This panel closes the upper flank of an AGV and must come off without disturbing the deck above it; the yearly need is 160. With x from the vehicle's middle and heights from the floor, it fills the space between a door ending at 385 mm, housing covers beginning at x = ±580 and at 578 mm high, and a deck lip that hangs down to 534 mm between x = ±377, and it lies on 2 mm shims against a frame plate with M5 threads at (±561, 562), (±563, 400), (±340, 425) and (±380, 425). Two 22 mm key locks sit at (±422, 483), and a docking cam is bolted through the panel with four M6 screws at x = ±13, 440 and 460 mm high; trucks and pallets knock the flank, and coolant runs down it.

Coming off alone is what shapes the upper edge. Between x = ±378.5 the panel stops at 532.5 mm, 1.5 mm below the deck's lip, so it pulls straight outward. Beyond the lip it steps up to 551 mm, and from x = ±400 to 576.5 mm, to meet the housing covers.

It is a flat laser-cut blank of 2 mm DC01, with no bends. Steel suits a flank that gets knocked, and at about 3 kg one person can still handle it. Powder coating keeps the coolant off.

The holes for the M5 screws are 6.5 mm, so that the panel can be shifted by 0.75 mm each way until its seams are even on a welded frame. The cam's M6 screws pass through the panel too, and in the usual 6.6 mm holes they would let it shift by only 0.3 mm. Their holes are therefore 7.5 mm, which gives them the same 0.75 mm. The cost of this arrangement is that the cam must be unbolted before the panel comes off.

CAD program (build123d, mm):

```python
"""Side flap."""

from functools import cache
from build123d import *

CHANNEL = 400  # half the gap between the housings
SKIN = 2
SEAM = 1.5
HOOD_SEAM_X = 580
HOOD_SEAM_Z = 578
FLAP_Z = 386
BUTTON_HOLE = 22.3  # IEC 60947-5-1
FLAP_LOCK = (422, 483)
FLAP_SCREWS = [(561, 562), (563, 400), (340, 425), (380, 425)]
CAM_SCREWS = [(x, z) for x in (-13, 13) for z in (440, 460)]
DECK_Z = 558
TREAD_T = 4
TREAD_HALF = 377
TREAD_LIP = 24
DECK_UNDER = DECK_Z - TREAD_T
CAM_HOLE = 7.5  # round the cam's M6 screws: the panel can shift as far here as at its M5 screws
SKIN_HOLE = 6.5  # under an M5 button head: the panels can be set on the welded frame


def paired(points):
    """The points and their mirror images in x."""
    return [(way * x, y) for way in (1, -1) for x, y in points]


def outline(points, plane=Plane.XY):
    """A closed sketch through corners (x, y), or (x, y, radius) where one is rounded."""
    with BuildSketch(plane, mode=Mode.PRIVATE) as sketch:
        with BuildLine():
            Polyline([p[:2] for p in points], close=True)
        make_face()
        for p in points:
            if len(p) > 2:
                fillet(sketch.vertices().sort_by_distance((*p[:2], 0))[0], p[2])
    return sketch.sketch


def symmetric(half):
    """The corners of the right half, followed by those of the left."""
    return half + [(-p[0], *p[1:]) for p in reversed(half)]


def holes(d, points):
    """Holes in the sketch that is being drawn. A tapped hole is drawn at its thread's size."""
    with Locations(*points):
        Circle(d / 2, mode=Mode.SUBTRACT)


@cache
def make_side_flap():
    """The upper panel of a side, drawn lying flat: x runs from the vehicle's middle, y is the height from the floor, and z = 0 is the inner face.
    It ends under the deck's lip, and so comes off with the deck in place, once the cam is unbolted."""
    right, top, lip = HOOD_SEAM_X - SEAM, HOOD_SEAM_Z - SEAM, TREAD_HALF + SEAM
    with BuildPart() as flap:
        with BuildSketch():
            add(outline(symmetric([(right, FLAP_Z + SEAM / 2), (right, top), (CHANNEL, top), (CHANNEL, DECK_UNDER - 3), (lip, DECK_UNDER - 3), (lip, DECK_Z - TREAD_LIP - SEAM)])))
            holes(SKIN_HOLE, paired(FLAP_SCREWS))
            holes(CAM_HOLE, CAM_SCREWS)
            holes(BUTTON_HOLE, paired([FLAP_LOCK]))
        extrude(amount=SKIN)
    return flap.part


result = make_side_flap()
```
